A made-to-measure prosthetic hand, sintered in white PA12, is open at the wrist until its powder is out. Your part then closes that opening for good and centres the forearm's shell.

Datum: the flat wrist face and the forearm axis. Into the hand, there is an oval rebate of about 50 by 39 mm, 2 mm deep, with a ledge 1.2 mm wide round its floor. Its outline follows the wearer's wrist, so it differs every time. A metal bush starts 2.5 mm behind the wrist face. It is glued into a socket, whose flat rim, at least 0.8 mm wide, ends flush with the rebate's floor.

Toward the forearm, the shell lies against the wrist face and has a round recess: 28.5 mm across for 7 mm, then 25 mm across down to 10 mm. A 16 mm sleeve runs along the axis, right through your part into the bush. The bush carries all wrist loads, so the sleeve must not bear on your part. Expect rain and washing. 30 a year.

With a new outline for every wearer, a mould or a fixture makes no sense. The part is sintered in PA12 like the hand, upright, so that bore and collar come out round.

An oval plate, 2 mm thick, fills the rebate flush with the wrist face. It is 0.3 mm smaller all round for epoxy, and still laps the ledge by 0.9 mm. It ends 0.5 mm short of the bush. Water can follow the sleeve through the bore, so the plate needs an unbroken line of epoxy on the rim of the bush's socket as well as on the ledge. Otherwise the water runs on into the hollow hand.

The collar is 28 mm across and 5 mm long, which leaves 0.25 mm all round in the shell. A 45° cone then leads down to a 24 mm nose, which clears the 25 mm step. The part ends 9 mm from the wrist face, 1 mm short of the recess's floor.

The bore is 17.2 mm, so the sleeve passes with 0.6 mm all round and bends against the bush alone. A 0.6 mm chamfer at the nose guides the sleeve in.

The rebate alone doesn't centre the part: the plate can slide 0.3 mm in it, and the collar has only 0.25 mm in the shell. So until the epoxy has set, a waxed 16 mm rod must stand in the bush, wound with tape to 17.1 mm where it passes the bore.

The model, in build123d:

```python
"""Wrist spigot. A piece of its own, so that the powder can leave the hand by the whole wrist"""

import functools
import math
from collections import defaultdict
from build123d import *

PALM = [
    (0, -26, 27, 2.5, -2.5, 0, 41.5, 1.8),    # wrist face
    (14, -27.5, 29, 0.5, -1, 0, 42.5, 2),
    (30, -30, 33, -4.5, -2.5, 2, 43, 2.1),    # heel of the hand
    (46, -35, 39, -8.5, -4, 7.5, 38, 2.2),
    (62, -36.5, 47.5, -12, -3, 11, 32, 2.4),  # hollow of the palm
]
PALM_COLUMNS = (0.95, 0.82, 0.66, 0.48, 0.29, 0.1)  # lines of the skin along the palm, as shares of its half width
INDEX = [
    (83, 38, -1, 20.5, 27),        # knuckle
    (95.5, 37.5, -5.5, 19.5, 23),  # web
    (107.5, 39, -10, 19.5, 20.5),  # first segment
    (119, 38.5, -14.5, 19, 18.5),
    (128, 38, -18.5, 20, 20.5),    # middle joint
    (133, 36.5, -23.5, 19, 20),
    (140, 35, -34, 16.5, 16.5),    # second segment
    (148.5, 33, -43.5, 16, 15),    # end joint
    (154, 28, -55.5, 14, 12.5),    # pad
    (160.5, 26.5, -63, 11.5, 9),
    (167, 27, -68.5),              # tip
]
MIDDLE = [
    (84, 16.5, 5.5, 23, 29.5),
    (98.5, 16, 0, 22.5, 23.5),
    (112, 16.5, -4.5, 22.5, 20.5),
    (122.5, 15.5, -9.5, 23, 18.5),
    (131.5, 13.5, -12, 23, 22),
    (137.5, 13.5, -18.5, 22, 21),
    (146, 12, -31, 19, 17.5),
    (155.5, 9.5, -43.5, 18.5, 16.5),
    (159, 7, -55.5, 16.5, 13.5),
    (161.5, 5.5, -64.5, 13, 10),
    (166, 4.5, -70),
]
RING = [
    (78, -7.5, 3, 21, 27.5),
    (92, -8, -2, 20, 23),
    (108, -8.5, -7, 20.5, 20),
    (117, -9.5, -11, 20.5, 18),
    (123, -9, -13, 20.5, 21),
    (127.5, -10, -19.5, 19.5, 20),
    (135, -10, -31, 17.5, 16.5),
    (142.5, -12, -41.5, 17, 15),
    (146, -12.5, -52.5, 14.5, 12),
    (149, -11.5, -60, 10.5, 8),
    (155, -10, -64.5),
]
LITTLE = [
    (73.5, -27, -11.5, 19, 23),
    (86, -29, -16.5, 17.5, 19.5),
    (98, -30.5, -21.5, 16, 17),
    (105, -31.5, -25, 14, 16),
    (110, -32, -28, 14, 16),
    (115, -32, -32, 13.5, 15.5),
    (120, -32.5, -38.5, 13.5, 13.5),
    (125.5, -32, -46, 13.5, 13),
    (129.5, -30.5, -53, 12.5, 11),
    (133, -31.5, -59.5, 9.5, 8),
    (137, -32.5, -63.5),
]
FINGERS = (INDEX, MIDDLE, RING, LITTLE)
FINGER_ROLL = (20, 4, -8, -30)  # each finger's back leans this far toward the thumb
DIGIT_FULLNESS = 2.2
FLESH = (0, 1.5, 4, 5, 2.5, 2.5, 3.5, 3, 1, 0)
FLESH_SHARE = (1, 0.6, 0.8, 0)
WEBS = [
    [(98, 29, 3, 6.5), (100.5, 29, -7.5, 2), (98, 28.5, -15, 5)],
    [(96, 2.5, 2, 8), (105, 2.5, -7, 3), (102.5, 2.5, -15, 5)],
    [(87.5, -19.5, -6, 7), (94.5, -19.5, -14, 2), (91, -20, -21, 4)],
]
VALLEY_FILL = (0.1, 0.3, 0.1)  # how far the valleys between the knuckles are filled
THUMB = [
    (32, 17, -8),                  # root, inside the palm
    (43, 22.5, -22.5, 30, 28),     # ball of the thumb
    (60, 27.5, -30.5, 23, 23),     # knuckle
    (73, 31, -36, 20.5, 21),
    (83, 32, -41.5, 18, 17),       # first segment
    (93, 32.5, -47, 20, 18),       # joint
    (104, 32, -50, 18, 15),        # pad
    (112.5, 31.5, -51, 15, 11.5),
    (118, 32, -51, 9.5, 7),
    (120.5, 32.5, -51),            # tip
]
THUMB_ROLL = 70
THENAR_PASSES, THENAR_PULL = 3, 0.4  # blend from the ball of the thumb into the palm
CLEFT = 11  # how far the cleft of the thumb runs back into the palm
THICK_BACK = (3, 1, 1, 1)  # sections, counted from the web, over which each finger's back can take a thicker skin
COLLAR_D, COLLAR_LENGTH = 28, 5
NOSE_D, SPIGOT_LENGTH = 24, 9
SLEEVE_ROOM = 0.6
PLATE = 2
RIM = 1.2
GLUE_GAP = 0.3
LEAD_IN = 0.6
SLEEVE_D = 16
FROM_BASE = (Align.CENTER, Align.CENTER, Align.MIN)


def mix(a, b, share):
    return a + (b - a) * share


def mean(points):
    return sum(points[1:], points[0]) / len(points)


def palm_section(x, y0, y1, z0, z1, arch, thickness, fullness):
    """A ring across the palm, from the thumb edge over the back and home along the palm side."""
    across = [1, *PALM_COLUMNS, *(-u for u in reversed(PALM_COLUMNS))]
    ring = []
    for side in (1, -1):
        for u in (side * u for u in across):
            share, rise = (1 + u) / 2, (1 - abs(u) ** fullness) ** (1 / fullness)
            ring.append(Vector(x, mix(y0, y1, share), mix(z0, z1, share) + arch * (1 - u * u) + side * rise * thickness / 2))
    return ring


def digit_sections(rows, roll, count, share=0):
    """A ring of count points at each row of a digit that has a width, square to the centre line, and deepened by its share of the flesh."""
    centres = [Vector(row[:3]) for row in rows]
    ways = [(b - a).normalized() for a, b in zip(centres, centres[1:])]
    side = Vector(0, 1, 0).rotate(Axis.X, -roll)
    step = math.tau / count
    grow = 1.5 / (2 + math.cos(step))  # the skin runs inside its ring of points
    oval = [[grow * math.copysign(abs(v) ** (2 / DIGIT_FULLNESS), v) for v in (math.cos(k * step), math.sin(k * step))] for k in range(count)]
    rings = []
    for row, centre, before, after, flesh in zip(rows, centres, ways[:1] + ways, ways, FLESH):
        if len(row) > 3:
            up = (before + after).cross(side).normalized()
            across = up.cross(before + after).normalized()
            pad = (before + after).cross(Vector(0, 1, 0)).normalized() * (2 * share * flesh)
            rings.append([centre + across * (u * row[3]) + up * (v * row[4]) + pad * min(v, 0) for u, v in oval])
    return rings


def finger_sections():
    """The rings of the four fingers, drawn together at the knuckles and at the webs."""
    fingers = [digit_sections(rows, roll, 8, share) for rows, roll, share in zip(FINGERS, FINGER_ROLL, FLESH_SHARE)]
    for first, second, fill, web in zip(fingers, fingers[1:], VALLEY_FILL, WEBS):
        a, b = first[0], second[0]
        a[3], b[1] = mix(a[3], mix(a[2], b[2], 1 / 3), fill), mix(b[1], mix(b[2], a[2], 1 / 3), fill)
        a[5], b[7] = mix(a[6], b[6], 1 / 3), mix(b[6], a[6], 1 / 3)
        for (x, y, z, width), i, k in zip(web, (3, 4, 5), (1, 0, 7)):
            first[1][i], second[1][k] = Vector(x, y + width / 2, z), Vector(x, y - width / 2, z)
    return fingers


def round_fingers(rings):
    """One ring of the palm round the rings of the four fingers."""
    return [rings[0][0], *(p for r in rings for p in r[1:4]), rings[-1][4], *(p for r in reversed(rings) for p in r[5:])]


@functools.cache
def control_net():
    """The points of all sections, the quads that join them from the wrist to the five tips, the points of the digits, those of the webs, edges and knuckles, and those of the thumb's root."""
    points, quads = [], []

    def ring(section):
        points.extend(section)
        return list(range(len(points) - len(section), len(points)))

    def bridge(rings):
        quads.extend((a[k - 1], a[k], b[k], b[k - 1]) for a, b in zip(rings, rings[1:]) for k in range(len(a)))

    def digit(rings, tip):
        bridge(rings)
        last, (apex,) = rings[-1], ring([Vector(tip)])
        quads.extend((last[k - 2], last[k - 1], last[k], apex) for k in range(0, len(last), 2))

    # Palm, webs and fingers
    fingers = finger_sections()
    roots = [ring(sections[1]) for sections in fingers]
    palm = [*(ring(palm_section(*row)) for row in PALM), ring(round_fingers([sections[0] for sections in fingers])), round_fingers(roots)]
    bridge(palm)
    webs = [quad for a, b in zip(roots, roots[1:]) for quad in ((a[3], b[1], b[0], a[4]), (a[4], b[0], b[7], a[5]))]
    quads.extend(webs)
    edges = [row[k] for row in palm[-3:] for k in (-1, 0, len(row) // 2 - 1, len(row) // 2, len(row) // 2 + 1)]
    knuckles = palm[-2][len(palm[-2]) // 2:]
    for root, sections, rows, count in zip(roots, fingers, FINGERS, THICK_BACK):
        rings = [root, *map(ring, sections[2:])]
        digit(rings, rows[-1])
        knuckles += [v for row in rings[:count] for v in row[:5]]

    # The thumb grows from a window in the palm side, three sections long and five lines wide
    window = {palm[row][-line] for row in (2, 3) for line in range(1, 5)}
    quads[:] = [quad for quad in quads if not window & set(quad)]
    rim = [(1, 3), (1, 2), (1, 1), (1, 0), (2, 0), (3, 0), *((4, line) for line in range(6)), (3, 5), (2, 5), (1, 5), (1, 4)]
    thumb = [[palm[row][-line] for row, line in rim], *map(ring, digit_sections(THUMB, THUMB_ROLL, len(rim)))]
    digit(thumb, THUMB[-1])
    for v in thumb[0][7:12]:
        points[v] -= Vector(CLEFT, 0, 0)
    thenar = thumb[0][5:] + thumb[0][:2] + thumb[1][5:-2]
    for _ in range(THENAR_PASSES):
        pulls = [mean([points[quad[quad.index(v) - 1]] for quad in quads if v in quad]) for v in thenar]
        for v, pull in zip(thenar, pulls):
            points[v] = mix(points[v], pull, THENAR_PULL)
    thumb_web = thumb[1][6:9]
    thumb_root = {*thumb[0][7:15], *thumb[1][4:15], *thumb[2][6:10], *(row[-6] for row in palm[2:5])}.difference(thumb_web)
    return points, quads, set(range(len(points))).difference(*palm[:len(PALM)]), set().union(*webs, thumb_web, edges, knuckles), thumb_root


@functools.cache
def hand_form(wall=0, digit_wall=0, web_wall=0, root_wall=0):
    """The branching loft over the control net, one bicubic face a quad, closed by the wrist face. With walls: the room under the skin."""
    net, quads, in_digits, in_webs, in_root = control_net()
    around = defaultdict(list)
    for quad in quads:
        for v in quad:
            around[v].append(quad)
    wrist = {v for v in around if len(around[v]) == 2}
    points = {}
    for v in around:
        out = mean([(net[c] - net[a]).cross(net[d] - net[b]).normalized() for a, b, c, d in around[v]])
        out = Vector(0, out.Y, out.Z) if v in wrist else out
        thick = max(wall, digit_wall if v in in_digits else 0, web_wall if v in in_webs else 0, root_wall if v in in_root else 0)
        points[v] = net[v] - out * (thick / out.dot(out))

    @functools.cache
    def inner(v, quad):
        k, n = quad.index(v), 4 if v in wrist else len(around[v])
        return (points[v] * n + (points[quad[k - 1]] + points[quad[k - 3]]) * 2 + points[quad[k - 2]]) / (n + 5)

    def edge(v, w):
        return mix(points[v], points[w], 1 / 3) if {v, w} <= wrist else mean([inner(v, quad) for quad in around[v] if w in quad])

    def corner(v):
        if v in wrist:
            return mean([edge(v, w) for quad in around[v] for w in wrist & set(quad) - {v}])
        return mean([inner(v, quad) for quad in around[v]])

    faces, rim = [], []
    for quad in quads:
        a, b, c, d = quad
        poles = [[corner(a), edge(a, d), edge(d, a), corner(d)],
                 [edge(a, b), inner(a, quad), inner(d, quad), edge(d, c)],
                 [edge(b, a), inner(b, quad), inner(c, quad), edge(c, d)],
                 [corner(b), edge(b, c), edge(c, b), corner(c)]]
        faces.append(Face.make_bezier_surface(poles))
        if a in wrist:
            rim.append(Edge.make_bezier(*(row[0] for row in poles)))
    return Solid(Shell([*faces, Face(Wire(rim))]))


def wrist_outline(wall):
    """The wrist face, drawn in by a wall."""
    return hand_form(wall).faces().filter_by(Plane.YZ)[0]


with BuildPart() as spigot:
    extrude(wrist_outline(RIM + GLUE_GAP), amount=PLATE, dir=(1, 0, 0))
    with BuildSketch():
        step = (COLLAR_D - NOSE_D) / 2
        Polygon((0, 0), (0, COLLAR_D / 2), (-COLLAR_LENGTH, COLLAR_D / 2), (-COLLAR_LENGTH - step, NOSE_D / 2), (-SPIGOT_LENGTH, NOSE_D / 2), (-SPIGOT_LENGTH, 0), align=None)
    revolve(axis=Axis.X)
    with Locations(Plane.YZ.offset(-SPIGOT_LENGTH)):
        Cylinder(SLEEVE_D / 2 + SLEEVE_ROOM, SPIGOT_LENGTH + PLATE, align=FROM_BASE, mode=Mode.SUBTRACT)
    chamfer(spigot.faces().filter_by(Plane.YZ).sort_by(Axis.X)[0].inner_wires()[0].edges(), LEAD_IN)

result = spigot.part
```
